Four removable arms meet at the middle of a quadcopter, and a small piece between their roots guides them to their places.
- The arms lie at 45 degrees to the fore-and-aft line. Each ends in a flat 13 mm wide, 15 mm from the centre, and widens evenly to 20 mm at 28 mm from the centre.
- An arm must drop in from below, slide straight out for replacement, and find its direction again without measuring.
- The roots are 10 mm thick and are clamped between two plates. The clamping must reach the arms in full.
- Two M3 bolts from below hold each arm, 32 and 70 mm from the centre, in 3.2 mm holes; their threads are in the upper plate.
- The upper plate has an M3 thread on the centre; the screw comes from below.
- In a crash an arm may be knocked inward or sideways.
- Dry use; 1,000 pieces a year.

The piece only takes pressure from the arm roots, so routed phenolic laminate is enough, and it weighs little.

I start from a 42 mm square and cut the four root shapes out of it with 0.2 mm of play. What remains is a cross whose limbs widen outward and fill the wedges between neighbouring arms. Each root is stopped at its end and guided on both tapering flanks, which brings its holes to the bolts when it is pushed home; with the bolts out, it slides out freely along its own line. The exact direction comes from the bolts: they stand 38 mm apart and have 0.1 mm of play all round, against 0.2 mm at the key.

The thickness is 6 mm against 10 mm for the arms. The plates can then never close on the key first, and it takes no clamping away from the arms. One 3.2 mm hole takes the M3 screw; the roots, held by their bolts, settle the key's direction. The outer corners are rounded by 1 mm.

CAD program (CadQuery, mm):

```python
"""Root key."""

import cadquery as cq

M3_CLEAR = 3.2
ROOT_W = 20
ROOT_SIDE = [(15, 6.5), (28, ROOT_W / 2)]  # bears on the key
ROOT_R = 2.5
KEY_HALF, KEY_T, KEY_PLAY = 21, 6, 0.2  # thinner than the arms, so that the plates clamp those


def about_x(side):
    return side + [(x, -y) for x, y in side[::-1]]


# the root end of an arm, with play all round
arm = (
    cq.Workplane("XY")
    .polyline(about_x([*ROOT_SIDE, (2 * KEY_HALF, ROOT_W / 2)]))
    .close()
    .offset2D(KEY_PLAY, "intersection")
    .extrude(KEY_T)
    .edges("|Z")
    .edges("<X")
    .fillet(ROOT_R + KEY_PLAY)
)

key = cq.Workplane("XY").rect(2 * KEY_HALF, 2 * KEY_HALF).circle(M3_CLEAR / 2).extrude(KEY_T)
for angle in (45, 135, 225, 315):
    key = key.cut(arm.rotate((0, 0, 0), (0, 0, 1), angle))

result = (
    key.edges("|Z")
    .filter(lambda e: max(abs(e.Center().x), abs(e.Center().y)) > KEY_HALF - 0.01)
    .fillet(1)
)
```
